Visible upper cover of a robotic mower, over both drive wheels and the tail. 20,000 a year, in full sun and rain.

Datum: under the rear axle, y rearward, wheels standing at z 11, mm; x both sides.

- Body below: 9 mm cups with 2.5 floors take 3.9 x 13 screws from below. Seats at (58, -268, 184), (89, -198, 201), (104, -125, 211), (102, -8, 219), (100, 68, 220). Its upper edge (y, z): (-330, 155), (-262, 176), (-175, 192), (-86, 197), (-62, 177).
- Centre panel, its edge 0.2 inside this line in plan: (25, -305), (43, -262), (80, -190), (99, -105), (104, -40), (87, 0), (87, 90), (48, 97).
- Wheels: diameter 200, axle z 111, x 136-168. Cover and body shift ±5 along y.
- Carrying handle, fixed to the chassis: x ±55, rear face y 124, z 100-122. A hand must reach it, yet an obstacle behind must touch the cover first.

The cover is one ASA moulding, 3 mm thick: two arms beside the panel, both wheel arches and the tail. ASA keeps its colour in the sun, so it needs no paint.

It starts 0.4 mm above the body's edge and keeps 0.2 mm back from the panel's line, which gives even seams. Ten bosses of 8.4 mm hang from the roof into the body's 9 mm cups. The screws come from below, so none shows, and 10.5 mm of each holds in a 3.1 mm pilot.

Ahead of the axle and above it, the arches are cut at about 106 mm from it: 100 for the wheel, 5 for the shift and 1 of air. Behind, their edge comes closer, but it passes outside the wheel's outer face.

At the tail a notch opens up to z 162, 40 mm above the handle, and is about 150 mm wide at the top. Over it a lip reaches back to y 128. That is 4 mm behind the handle, so the cover meets an obstacle that hangs down to this height first, and moves 4 mm before the handle touches.

With the lip alone, an obstacle 89 to 151 mm tall would pass under it and meet the handle first: beside the notch the cover reaches back only to about y 119, 5 mm short of the handle. So a bar crosses below the notch, a channel with 3 mm walls at y 132-142 and z 87-97. It meets all that stands 76 mm tall or more, 18 mm behind the handle, and the cover shifts only 5 of these. The bar then still stands 3 mm behind the handle, and the hand reaches in above it, through 65 mm.

A leg at each side, outside x ±84, holds the bar to the tail's wall. The legs are as deep as the bar up to z 124, so a rail at the handle's height with nothing under it meets them first. One miss remains: a branch's end at that height, less than 169 mm wide and with nothing under it, can poke in between the legs and meet the handle first. The opening that lets a hand in lets this in too. The bar's front lies 4 mm behind the lip's edge. This lets the mould shut between the two at over 3 degrees, without a slide.

The part in FreeCAD (millimetres):

```python
"""Cover. The orange cover: two arms, both wheel arches and the tail with its lip and bar."""

import math
import FreeCAD as App
import Part
from FreeCAD import Vector

DRAFT = 1.0
SIDES = (1, -1)
PILOT = 3.1
BOSS = 8.4


def tan(degrees):
    return math.tan(math.radians(degrees))


def paired(*spots):
    """Each spot, and its twin across the middle plane."""
    return [(side * x, *rest) for x, *rest in spots for side in SIDES]


def whole(half):
    """A symmetric outline from its right half, given from front to rear."""
    return [*half, *((-x, *rest) for x, *rest in reversed(half) if x)]


def outline(corners, grow=0.0, z=0.0):
    """A closed wire through corners (x, y, radius), grown outward."""
    spots = [Vector(c[0], c[1], z) for c in corners]
    turn = math.copysign(1, sum(a.cross(b).z for a, b in zip(spots, spots[1:] + spots[:1])))
    runs = []
    for k, corner in enumerate(corners):
        a = (spots[k] - spots[k - 1]).normalize()
        b = (spots[(k + 1) % len(spots)] - spots[k]).normalize()
        bend = math.atan2(a.cross(b).z, a.dot(b))
        spot = spots[k] + Vector(a.y + b.y, -a.x - b.x, 0) * (turn * grow / (1 + a.dot(b)))
        if len(corner) > 2 and corner[2]:
            radius = max(corner[2] + grow * math.copysign(1, bend * turn), 0.4)
            leg = radius * math.tan(abs(bend) / 2)
            middle = spot + (b - a).normalize() * (radius * (1 / math.cos(bend / 2) - 1))
            runs.append((spot - a * leg, middle, spot + b * leg))
        else:
            runs.append((spot,))
    edges = []
    for run, following in zip(runs, runs[1:] + runs[:1]):
        if len(run) == 3:
            edges.append(Part.Arc(*run).toShape())
        if (following[0] - run[-1]).Length > 1e-6:
            edges.append(Part.makeLine(run[-1], following[0]))
    return Part.Wire(edges)


def prism(corners, z0, z1, draft=0.0, grow=0.0):
    """The outline at z0, drawn to z1. It narrows on the way by the draft, or widens if that is negative."""
    if not draft:
        return Part.Face(outline(corners, grow, z0)).extrude(Vector(0, 0, z1 - z0))
    return Part.makeLoft([outline(corners, grow, z0), outline(corners, grow - abs(z1 - z0) * tan(draft), z1)], True, True)


def across(corners, x0, x1):
    """A side view (y, z, radius) drawn along x."""
    shape = prism(corners, x0, x1)
    shape.Placement = App.Placement(Vector(0, 0, 0), App.Rotation(Vector(1, 1, 1), 120))
    return shape


def along(corners, y0, y1):
    """A front view (x, z, radius) drawn along y."""
    shape = prism(corners, -y0, -y1)
    shape.Placement = App.Placement(Vector(0, 0, 0), App.Rotation(Vector(1, 0, 0), 90))
    return shape


def pilot(x, y, mouth, end, diameter=PILOT):
    """A cored pilot hole with a lead-in."""
    section = Part.makePolygon([
        Vector(0, 0, mouth),
        Vector(diameter / 2 + 0.5, 0, mouth),
        Vector(diameter / 2, 0, mouth + 0.7),
        Vector(diameter / 2 - (end - mouth) * tan(0.55), 0, end),
        Vector(0, 0, end),
        Vector(0, 0, mouth),
    ])
    hole = Part.Face(section).revolve(Vector(0, 0, 0), Vector(0, 0, 1), 360)
    return hole.translated(Vector(x, y, 0))


def twins(shape):
    return [shape, shape.mirror(Vector(0, 0, 0), Vector(1, 0, 0))]


def one(shape):
    return max(shape.Solids, key=lambda solid: solid.Volume)


GROUND = 11  # the height at which the wheels stand
WHEEL_D = 200
AXLE_Z = GROUND + WHEEL_D / 2
SKIN = 3.0
SEAM = 0.4
SKIRT_Z = 63
ARCH_R = 106
ARCH_TIP_Z = 99
ROOF = [(-390, 146, 143), (-325, 180, 177), (-260, 203, 200), (-195, 219, 216), (-130, 229, 225), (-65, 236, 230), (0, 240, 233), (65, 240, 233), (130, 236, 229)]
FLANK = [
    ((0, -361, 100), (0, -359, 135), (0, -340, 172)),
    ((50, -356, 100), (48, -354, 138), (32, -334, 176)),
    ((90, -340, 100), (88, -338, 144), (56, -316, 184)),
    ((115, -303, 100), (113, -301, 157), (73, -286, 194)),
    ((129, -261, 100), (127, -260, 170), (86, -253, 204)),
    ((143, -214, 100), (141, -214, 179), (99, -208, 216)),
    ((155, -158, 100), (153, -158, 187), (109, -155, 224)),
    ((160, -100, 100), (158, -100, 191), (117, -100, 229)),
    ((159, -30, 100), (156, -30, 192), (124, -30, 232)),
    ((154, 40, 100), (149, 40, 192), (130, 40, 233)),
    ((143, 103, 100), (137, 99, 192), (122, 89, 234)),
    ((92, 120, 100), (90, 114, 192), (84, 102, 237)),
    ((30, 121, 100), (30, 115, 192), (30, 103, 240)),
]
PLAN = [(0, -380, 2), (56, -374, 2), (104, -357, 2), (138, -331, 3), (158, -294, 4), (167, -236, 4), (173, -172, 3), (177, -105, 1),
        (177.5, -30, 1), (177.5, 45, 1), (176, 115, 1), (150, 165, 1), (90, 186, 1), (30, 188, 1)]
ARCH = [
    (183, [(-176, 50), (-160, 88), (-128, 102), (-110, 118), (-100, 154), (-78, 191), (-43, 214), (0, 221), (43, 208), (75, 181), (94, 144), (100, 100), (102, 50)]),
    (170, [(-196, 50), (-176, 98), (-138, 114), (-120, 128), (-108, 161), (-85, 200), (-48, 225), (0, 232), (52, 221), (92, 197), (107, 150), (112, 100), (114, 50)]),
    (146, [(-206, 50), (-186, 105), (-149, 124), (-131, 138), (-116, 169), (-90, 204), (-50, 225), (0, 231), (57, 226), (100, 208), (112, 154), (114.5, 100), (116, 50)]),
    (122, [(-216, 50), (-196, 112), (-160, 134), (-142, 148), (-125, 178), (-96, 209), (-52, 225), (0, 231), (59, 230), (102, 210), (113, 156), (116, 100), (118, 50)]),
    (95, [(-196, 50), (-176, 98), (-138, 114), (-120, 128), (-107, 160), (-79, 193), (-43, 210), (0, 215), (44, 210), (78, 188), (95, 150), (102, 100), (104, 50)]),
]
WAIST = [(-400, 128), (-330, 155, 200), (-262, 176, 400), (-175, 192, 600), (-86, 197), (-62, 177)]
PANEL = [(22, -400), (25, -305, 60), (43, -262, 150), (80, -190, 200), (99, -105, 250), (104, -40, 25), (87, 0, 50), (87, 90, 13), (48, 97, 150)]


def spline(spots, steps, way):
    """A cubic curve that passes each spot at its step, with the derivative way at both ends."""
    gaps = [b - a for a, b in zip(steps, steps[1:])]
    chords = [(q - p) / gap for p, q, gap in zip(spots, spots[1:], gaps)]
    inner = range(1, len(spots) - 1)

    # derivatives at the spots, such that the curvature is continuous
    ways, shares = [way], [0.0]
    for k in inner:
        before, after = gaps[k - 1], gaps[k]
        pivot = 2 * (before + after) - after * shares[-1]
        ways.append(((chords[k - 1] * after + chords[k] * before) * 3 - ways[-1] * after) / pivot)
        shares.append(before / pivot)
    ways.append(way)
    for k in reversed(inner):
        ways[k] = ways[k] - ways[k + 1] * shares[k]

    poles = [spots[0], spots[0] + way * (gaps[0] / 3)]
    for k in inner:
        a = spots[k] + ways[k] * (gaps[k] / 3)
        b = spots[k + 1] - ways[k + 1] * (gaps[k] / 3)
        poles.append(a - (b - a) * (gaps[k - 1] / gaps[k]))
    poles += [spots[-1] - way * (gaps[-1] / 3), spots[-1]]

    curve = Part.BSplineCurve()
    curve.buildFromPolesMultsKnots(poles, [4] + [1] * len(inner) + [4], steps, False, 3)
    return curve.toShape()


def ring(spots, steps):
    """A smooth curve from the tail round the nose, closed straight across the tail."""
    way = Vector((spots[1].x - spots[0].x) / steps[1], 0, 0)
    return Part.Wire([spline(spots, steps, way), Part.makeLine(spots[-1], spots[0])])


def from_tail(half):
    return whole(half)[len(half):] + half


def run_round(spots):
    run = [0.0]
    for a, b in zip(spots, spots[1:]):
        run.append(run[-1] + (b - a).Length)
    return [length / run[-1] for length in run]


def outward(spots, rises):
    """The normal at each spot of a ring, where the surface rises from it along these ways."""
    return [(spots[(k + 1) % len(spots)] - spots[k - 1]).cross(rise).normalize() for k, rise in enumerate(rises)]


def roof(depth):
    """All under the roof, that far under the skin."""
    sections = []
    for k, (y, middle, side) in enumerate(ROOF):
        ahead, behind = ROOF[max(k - 1, 0)], ROOF[min(k + 1, len(ROOF) - 1)]
        sink = depth * math.hypot(1, (behind[1] - ahead[1]) / (behind[0] - ahead[0]))
        wide, top = 195 + depth, middle - sink
        edge = top - (middle - side) * (wide / 130) ** 2
        camber = Part.BezierCurve()
        camber.setPoles([Vector(wide, y, edge), Vector(0, y, 2 * top - edge), Vector(-wide, y, edge)])
        frame = Part.makePolygon([Vector(-wide, y, edge), Vector(-wide, y, 30 - depth), Vector(wide, y, 30 - depth), Vector(wide, y, edge)])
        sections.append(Part.Wire([camber.toShape(), *frame.Edges]))
    return Part.makeLoft(sections, True, False, False, 8)


def trunk(depth):
    """Flanks and roof."""
    foot, waist, shoulder = ([Vector(*spot) for spot in from_tail([row[k] for row in FLANK])] for k in range(3))
    under, over = (outward(waist, [b - a for a, b in zip(low, high)]) for low, high in ((foot, waist), (waist, shoulder)))
    rings = [
        [p - Vector(n.x, n.y, 1) * depth for p, n in zip(foot, under)],
        [p - (a + b) * (depth / (1 + a.dot(b))) for p, a, b in zip(waist, under, over)],
        [(p + q) / 2 + n * (1.2 - depth) for p, q, n in zip(waist, shoulder, over)],
        [q + (q - p) * 0.25 - n * (depth + 1) for p, q, n in zip(waist, shoulder, over)],
    ]
    steps = run_round(foot)
    wires = [ring(spots, steps) for spots in (*rings, [Vector(p.x, p.y, 280) for p in rings[-1]])]
    faces = [Part.Face(wires[0]), Part.Face(wires[-1])]
    for first, last in ((0, 2), (1, 4), (3, 5)):
        faces += Part.makeLoft(wires[first:last], False, False, False, 8).Faces
    skin = Part.Compound(faces)
    skin.sewShape()
    flanks = Part.Solid(skin.Shells[0])
    return one(flanks.common(roof(depth)))


def plan_ring(z, grow):
    rows = from_tail(PLAN)
    spots = [Vector(x, y, z) for x, y, _ in rows]
    normals = outward(spots, [Vector(0, 0, 1)] * len(spots))
    return ring([p + n * (grow - (z - SKIRT_Z) * tan(row[2])) for p, n, row in zip(spots, normals, rows)], run_round(spots))


def sides(depth):
    """The drafted faces of skirt and arches."""
    return Part.makeLoft([plan_ring(40 - depth, -depth), plan_ring(245, -depth)], True, True)


def arch(depth):
    sections, steps = [], run_round([Vector(y, z, 0) for y, z in ARCH[1][1]])
    for x, line in ARCH:
        spots = [Vector(x - depth * (0.55 if x > 150 else 0.2 if x > 100 else -0.5), y, z) for y, z in line]
        ways = [(spots[min(k + 1, len(spots) - 1)] - spots[max(k - 1, 0)]).normalize() for k in range(len(spots))]
        spots = [p + Vector(0, w.z, -w.y) * depth for p, w in zip(spots, ways)]
        spots[0].z = spots[-1].z = line[0][1] - depth
        curve = Part.BSplineCurve()
        curve.interpolate(Points=spots, Parameters=steps)
        sections.append(Part.Wire([curve.toShape(), Part.makeLine(spots[-1], spots[0])]))
    return Part.makeLoft(sections, True, True)


def upper(depth):
    """What the cover is cut from: the trunk with both arches."""
    return one(trunk(depth).fuse(twins(one(arch(depth).common(sides(depth))))))


def under_waist(lift):
    """All under the seam between body and cover."""
    return across([(y, z + lift, *rest) for y, z, *rest in WAIST] + [(WAIST[-1][0], 20 + lift), (WAIST[0][0], 20 + lift)], -200, 200)


def wheel_opening(reach=210):
    """The side view of both arches."""
    front = [(-ARCH_R, AXLE_Z + ARCH_R, ARCH_R - 1), (-ARCH_R, 92, 60), (-98, 76, 8), (-112, SKIRT_Z - 3, 6), (-130, SKIRT_Z - 4), (-130, 10)]
    return across([*front, (140, 10), (140, ARCH_TIP_Z), (ARCH_R - 4, ARCH_TIP_Z), (ARCH_R - 8, AXLE_Z + ARCH_R + 2, ARCH_R - 10)], -reach, reach)


COVER_SCREWS = paired((58, -268, 184), (89, -198, 201), (104, -125, 211), (102, -8, 219), (100, 68, 220))
TAIL_NOTCH = [(150, 80), (146, 124, 12), (84, 124, 10), (76, 162, 10)]  # lets a hand at the handle
TAIL_LIP = whole([(63, 100), (56, 128, 10)])  # it stands behind the handle, so that the cover meets an obstacle of this height first
TAIL_BAR_Z = (87, 97)  # the bar meets lower obstacles, and lies below the handle to leave room for the hand
TAIL_LEG = [(120, 80), (145, 80), (145, 120), (115, 160)]  # side view; its front edge runs inside the tail's wall


def top_of(skin, x, y):
    """The skin's highest point over x, y, and its normal there."""
    inside = skin.common(Part.makeLine(Vector(x, y, 0), Vector(x, y, 300)))
    spot = max((vertex.Point for vertex in inside.Vertexes), key=lambda point: point.z)
    face = min(skin.Faces, key=lambda f: f.distToShape(Part.Vertex(spot))[0])
    return spot, face.normalAt(*face.Surface.parameter(spot))


def up_to(boss, x, y, skin):
    """A boss that ends at this skin, on a face that lies as the skin does over x, y."""
    spot, normal = top_of(skin, x, y)
    return boss.cut(Part.makeCylinder(30, 60, spot, normal))


def hanging(spots, diameter, depth):
    """Drafted bosses from each spot up into the roof."""
    skin = roof(depth)
    return [up_to(Part.makeCone(diameter / 2, diameter / 2 + 40 * tan(DRAFT), 40, Vector(x, y, z)), x, y, skin) for x, y, z in spots]


def tail_notch():
    return along(whole(TAIL_NOTCH), 60, 150)


def tail_bar():
    """A channel below the notch, open below, and the leg at each side that holds it to the tail's wall."""
    foot, top = TAIL_BAR_Z
    bar = prism(whole([(86, 132), (86, 142)]), foot, top, DRAFT).cut(prism(whole([(85, 135), (85, 139)]), foot - 1, top - SKIN, DRAFT))
    leg = prism([(84.5, 110), (89, 110), (89, 142.5, 2), (84.5, 142.5)], foot, 165, DRAFT).common(across(TAIL_LEG, 80, 95))
    return [one(bar), *twins(one(leg))]


cover = upper(0).fuse(prism(TAIL_LIP, TAIL_NOTCH[-1][1], TAIL_NOTCH[-1][1] + SKIN + 0.8, 2))
cover = cover.cut(upper(SKIN))
cover = cover.cut(under_waist(SEAM))
cover = cover.cut([wheel_opening(), tail_notch()])
cover = cover.cut(prism(whole(PANEL), 125, 260, grow=SEAM / 2))
cover = cover.fuse(tail_bar())
cover = cover.fuse(hanging(COVER_SCREWS, BOSS, SKIN / 2))
ceiling = roof(SKIN)
cover = cover.cut([pilot(x, y, z, max(z + 11.5, top_of(ceiling, x, y)[0].z)) for x, y, z in COVER_SCREWS])

result = cover.removeSplitter()
Part.show(result)
```
